The cutting deck of a tracked mower is raised by two electric actuators, which turn a shaft-like assembly of levers. On each side, the actuator's push is shared between an inner lever, which also carries the deck, and this outer one. A cross tube ties all the levers together.

From the lever's pivot, in side view:

- Pivot: a 12 mm pin in a fixed boss.
- Actuator pin: M8 bolt, 62 mm up and 1 mm forward.
- Cross tube: 22.2 mm outside diameter, 113 mm up and 5 mm forward, joined rigidly to the lever.
- The actuator stalls at about 2,100 N, and half of that reaches this piece.
- Total swing is about 41°, a few times an hour, in dust and wet grass.

All three connections lie nearly in line, so the lever is a straight flat band with round ends, laser-cut from 6.35 mm S235. The cross tube passes through it and is welded.

The load is 1,050 N at the middle hole. The pivot takes 1,050 × 51 / 113 = 474 N, which bends the section at that hole with 29 N m. The band is about 36 mm wide there, so the stress is only 22 MPa. The bolt's bearing pressure is 21 MPa. Strength alone would allow a thinner plate.

The tube's hole settles the width instead. A 17 mm end radius leaves 5.7 mm of steel round it for the weld. The tube's hole and both pin holes are 0.3 mm over size, so the levers can be lined up on their pins in the welding jig.

The model, in OpenSCAD:

```openscad
// Outer lever.

$fn = 96;

LEVER_T = 6.35;
BAR_AT = [5, 113];
PUSH_AT = [1, 62];
BAR_D = 22.225;
PIN_D = 12;
LIGHT_RAM_PIN = 8;
EYE = LIGHT_RAM_PIN + 0.3;
PIN_HOLE = PIN_D + 0.3;

module hole(diameter, place) {
    translate(place) circle(d = diameter);
}

// A plate that stands fore and aft, about x = 0.
module cut_flat(thickness) {
    rotate([90, 0, 90])
        linear_extrude(height = thickness, center = true)
            children();
}

module lever() {
    difference() {
        hull() {
            translate(BAR_AT) circle(r = 17);
            translate([0, -3]) circle(r = 19);
        }
        hole(BAR_D + 0.3, BAR_AT);
        hole(EYE, PUSH_AT);
        hole(PIN_HOLE, [0, 0]);
    }
}

cut_flat(LEVER_T) lever();
```
